- Front half of a desk figure's round hand, which picks up 5 g of loose steel pins by magnet.
- Datum: the hand's centre, on the joint with the back half. The palm faces forwards.
- Back half: a ball 24.2 mm across, with a lip 1.2 mm high that enters this half. The two are joined for good.
- Magnet: a ferrite disc, 12 × 4 mm, put in from behind. A post on the back half ends 3.3 mm in front of the datum and backs it.
- Wrist: a flat 10.8 mm below the centre meets an 11 mm cuff. The arm's end has a 6.6 mm neck, 2.1 mm long, and then a head of 8.2 mm.
- Load: 10 N on the hand from any side.
- The magnet must never come loose.
- 60,000 needed each year.

Pull falls off quickly with distance, so the magnet has to sit close behind the surface. The ball is cut flat 8.5 mm in front of its centre, which gives a palm 17 mm across, and the wall there is only 1 mm thick. Elsewhere it is 2 mm.

With the magnet against that wall, its rear face lies 3.5 mm from the centre, 0.2 mm clear of the post. Four ribs on a 12.2 mm circle centre it while the glue sets. The closed palm keeps it in from the front even if the glue fails.

ABS moulds this in a plain two-part tool and welds to the back half with solvent cement. A rebate round the joint takes the other half's lip. At the wrist a half hole of 6.7 mm closes round the arm's neck, and the 8.2 mm head behind it can't pull through.

The part in FreeCAD (millimetres):

```python
"""Hand palm. z runs forwards through the palm, and y down to the wrist."""

import math
import FreeCAD as App
import Part
from FreeCAD import Vector

ARM_WALL = 2  # the hand's cemented halves
RIB = 1.1
DRAFT = 1
PLAY = 0.2  # on the magnet's diameter, between its ribs
LIP_HIGH, LIP_PLAY = 1.2, 0.1  # step joint between two shells
CUFF_D = 11
HAND_R = 12.1
PALM_Z = 8.5
PALM_WALL = 1
WRIST_Y = math.sqrt(HAND_R ** 2 - (CUFF_D / 2) ** 2)
MAGNET_D, MAGNET_THICK = 12, 4  # ferrite disc 12 x 4


def lean(depth, angle=DRAFT):
    return abs(depth) * math.tan(math.radians(angle))


def rectangle(u, v, z):
    """u and v: from and to across."""
    return Part.makePolygon([
        Vector(u[0], v[0], z), Vector(u[1], v[0], z),
        Vector(u[1], v[1], z), Vector(u[0], v[1], z), Vector(u[0], v[0], z),
    ])


def hand_skin(inset=0.0):
    """A ball about the y axis, cut flat at the wrist."""
    r, flat = HAND_R - inset, WRIST_Y - inset
    return Part.makeSphere(r, Vector(0, 0, 0), Vector(0, 1, 0),
                           -90, math.degrees(math.asin(flat / r)), 360)


def rebate():
    """The rebate of the step joint, along the seam at z = 0."""
    inset = ARM_WALL / 2 - LIP_PLAY / 2
    r, flat = HAND_R - inset, WRIST_Y - inset
    x = math.sqrt(r ** 2 - flat ** 2)
    left, right = Vector(-x, flat, 0), Vector(x, flat, 0)
    arc = Part.Arc(left, Vector(0, -r, 0), right).toShape()
    line = Part.LineSegment(right, left).toShape()
    return Part.Face(Part.Wire([arc, line])).extrude(Vector(0, 0, LIP_HIGH + 0.1))


def wrist_hole():
    start = WRIST_Y - ARM_WALL - 1
    return Part.makeCylinder(6.7 / 2, HAND_R - start, Vector(0, start, 0), Vector(0, 1, 0))


def magnet_rib(angle):
    """A drafted rib, from the palm's wall down to the magnet's free face."""
    root = PALM_Z - PALM_WALL
    tip = root - MAGNET_THICK
    inner = (MAGNET_D + PLAY) / 2
    outer = inner + 6
    d = lean(tip - root)
    rib = Part.makeLoft([
        rectangle((inner + d, outer - d), (-RIB / 2 + d, RIB / 2 - d), tip),
        rectangle((inner, outer), (-RIB / 2, RIB / 2), root),
    ], True, True)
    rib.rotate(Vector(0, 0, 0), Vector(0, 0, 1), angle)
    return rib


room = hand_skin(ARM_WALL)
room = room.cut(Part.makeBox(30, 30, 30, Vector(-15, -15, PALM_Z - PALM_WALL)))
for angle in (45, 135, 225, 315):  # ribs that centre the magnet
    room = room.cut(magnet_rib(angle))

part = hand_skin()
part = part.common(Part.makeBox(30, 30, PALM_Z, Vector(-15, -15, 0)))
part = part.cut(room)
part = part.cut(rebate())
part = part.cut(wrist_hole())

result = part
Part.show(result)
```
